The carriage of a crankshaft welding machine surrounds the work and rides on a bed; this is its left side, 25 a year. Measure from the spindle's vertical plane (rear positive) and the floor. The spindle is at 984 mm; work of 500 mm swing must fit in from the front, with at least 100 mm under it for a flux tray. The bed is an I-beam within ±105, from 298 to 515, with limit-switch screws hanging to 253. At the rear it is open from 28 outward, between a lower flange that ends at 310 and an upper one that begins at 497. A 30 mm rubber stop stands at 65, between 310 and 340, and must meet this side. Column plates join at 112 and 585, up to 1,589, and a leaning control panel, 250 mm high, at the front. Openings: a 50 mm hose gland at (477, 410); meter cables at (152, 1369) and (152, 1490), each with M5 screws 35 above and below; M5 wiper screws at ±70, 531. The carriage weighs about 265 kg.

All these interfaces lie in one plane, so a single 6 mm S235 plate carries them, cut by laser and tapped. It is welded to the cross plates and sets their positions.

The throat is an arc of 350 mm radius about a centre at 965 mm, open to the front. It leaves 235 mm of plate behind the work. If this side carried half the carriage 350 mm ahead of that neck, 455 N m would make only 8 MPa, so stiffness and welding set the thickness, not strength.

The bed's window is 224 mm wide and reaches from 244 to 519, which clears the bed by 7 mm at each side and the hanging screws by 9. A tongue comes into it from the rear edge, from 112 to 45 and between 316 and 360, and meets the rubber stop. It runs between the bed's flanges, 6 mm above the lower one and 17 mm behind the web. The front edge leans back by 18 degrees for the control panel. Three more M5 holes take cable ties.

CAD program (CadQuery, mm):

```python
"""Left side, drawn flat: x runs to the rear from the spindle's plane, y up from the floor, and z = 0 is the outer face."""

import math
import cadquery as cq

CLEAR = {3: 3.4, 4: 4.5, 5: 5.5, 6: 6.6, 8: 9, 10: 11, 12: 13.5}
DECK_T = 6
METER_PORT = 16
GLAND = 50
WAY_Z = 515
SIDE_T = 6
THROAT_Z = 965
THROAT_R = 350
LIP_Y = -222
COLUMN_FRONT = 112
COLUMN_REAR = 585
COLUMN_TOP = 1595
LIP_Z = THROAT_Z - math.sqrt(THROAT_R**2 - LIP_Y**2)
BROW_Z = THROAT_Z + math.sqrt(THROAT_R**2 - COLUMN_FRONT**2)
APRON_TOP, NOSE, CHIN, HEEL = (-232, LIP_Z), (-312, 452), (-240, 135), ((330, 135), (COLUMN_REAR, 340))
BED_WINDOW, TONGUE = (-112, 112, 244, WAY_Z + 4), (45, 112, 316, 360)
WIPER_SCREWS = (-70, 70)
WIPER_SCREW_Z = WAY_Z + 16
SIDE_PORT = (477, 410)
TIE_SCREWS = [(-199, 644), (-258, 280), (378, 1349)]
METER_BOX = (125, 119, 60)
METER_Y = 122
METER_Z = (1369, 1490)
METER_BOX_SCREWS = (-35, 35)


def area(x0, x1, y0, y1):
    return cq.Workplane("XY").moveTo((x0 + x1) / 2, (y0 + y1) / 2).rect(x1 - x0, y1 - y0).extrude(SIDE_T)


METER_POINTS = [(METER_Y + METER_BOX[2] / 2, z) for z in METER_Z]

top = COLUMN_TOP - DECK_T
plate = (
    cq.Workplane("XY")
    .polyline([(LIP_Y, LIP_Z), APRON_TOP, NOSE, CHIN, *HEEL, (COLUMN_REAR, top), (COLUMN_FRONT, top), (COLUMN_FRONT, BROW_Z)])
    .threePointArc((THROAT_R, THROAT_Z), (LIP_Y, LIP_Z))
    .close()
    .extrude(SIDE_T)
)

window = area(*BED_WINDOW).edges("|Z").fillet(3)
window = window.cut(area(*TONGUE))  # meets the rubber stop

result = (
    plate.cut(window)
    .pushPoints([(y, WIPER_SCREW_Z) for y in WIPER_SCREWS])
    .circle(5 / 2)
    .cutBlind(SIDE_T)
    .pushPoints([SIDE_PORT])
    .circle((GLAND + 0.3) / 2)
    .cutBlind(SIDE_T)
    .pushPoints(METER_POINTS)
    .circle(METER_PORT / 2)
    .cutBlind(SIDE_T)
    .pushPoints([(y, z + up) for y, z in METER_POINTS for up in METER_BOX_SCREWS] + TIE_SCREWS)
    .circle(CLEAR[5] / 2)
    .cutBlind(SIDE_T)
)
```
